- Pivot and finger grip for the folding arm that a toy robot hooks over a table's edge.
- Datum: the rear face of the lever's tongue, on the pivot's axis.
- Going forward from there: the tongue, 3.38 thick with a 4.6 mm hole; a rubber O-ring of 2 mm cord, to be squeezed to 1.42; the arm's eye, 3 thick with a 4.5 mm hole.
- A washer-head tapping screw, 2.3 × 8 with a 6 mm head, comes from the front and closes the stack.
- The squeezed ring gives the joint its friction, about 100 N mm, and this must not depend on how hard a child turns the screw.
- Behind the tongue the part is free, but it is the rearmost point of the robot: keep it within 5 mm.
- Indoors; one per robot, 60,000 robots a year.

If the screw simply squeezed the ring, every child would set a different friction. So the stem sets it: 3.38 + 1.42 + 3 = 7.8 mm long. The screw's head seats on the end of the stem, and tightening it further changes nothing.

The stem is 4.4 mm across and tapers slightly for the mould, which leaves a running fit in both holes. A cored pilot of 1.9 mm runs 9 mm deep, so the 8 mm screw never reaches the bottom and about 1.2 mm of wall remains round it.

Behind the tongue is a 13 mm cap with a well-rounded edge, which stands out 3.6 mm. It is hollow, so in a ring round its middle the face is 1.4 mm thick and does not sink. Inside it a 6.6 mm boss bears on the tongue, while the rim stays 0.2 mm clear, so the seat is always the boss. The boss leaves 2.4 mm of plastic round the pilot and beyond its end, so a shallow sink will show in the middle of the cap; it does the joint no harm. ABS is tough enough for the tapped thread. The mould parts on the rim.

The part in FreeCAD (millimetres):

```python
"""Probe knob. Its stem is the arm's pivot."""

from math import radians, tan
import FreeCAD as App
import Part
from FreeCAD import Vector

DRAFT = 0.6
PILOT_D = 1.8
POST_D = 4.4  # pivots that end in a washer-head screw
PROBE_T = 7.8


def peg(root, to, d, draft=DRAFT, lead=0):
    """A round boss, peg or pocket of diameter d at its root, from height root to height `to` on the z axis; lead chamfers its tip."""
    length = to - root
    way = Vector(0, 0, length)
    tip = d / 2 - abs(length) * tan(radians(draft))
    pin = Part.makeCone(d / 2, tip, abs(length), Vector(0, 0, root), way)
    if lead:
        pin = pin.makeChamfer(lead, [e for e in pin.Edges if abs(e.CenterOfMass.z - to) < 1e-4])
    return pin


def deep_pilot(mouth, to):
    return peg(mouth, to, PILOT_D + 0.1)


knob = peg(0.2, 3.6, 13)
knob = knob.makeFillet(1.8, [e for e in knob.Edges if abs(e.CenterOfMass.z - 3.6) < 1e-4])
knob = knob.cut(peg(0.2, 2.2, 10))
knob = knob.fuse(peg(2.2, 0, 6.6)).removeSplitter()
knob = knob.fuse(peg(0, -PROBE_T, POST_D, lead=0.2)).removeSplitter()
knob = knob.cut(deep_pilot(-PROBE_T, 1.2))

result = knob
Part.show(result)
```
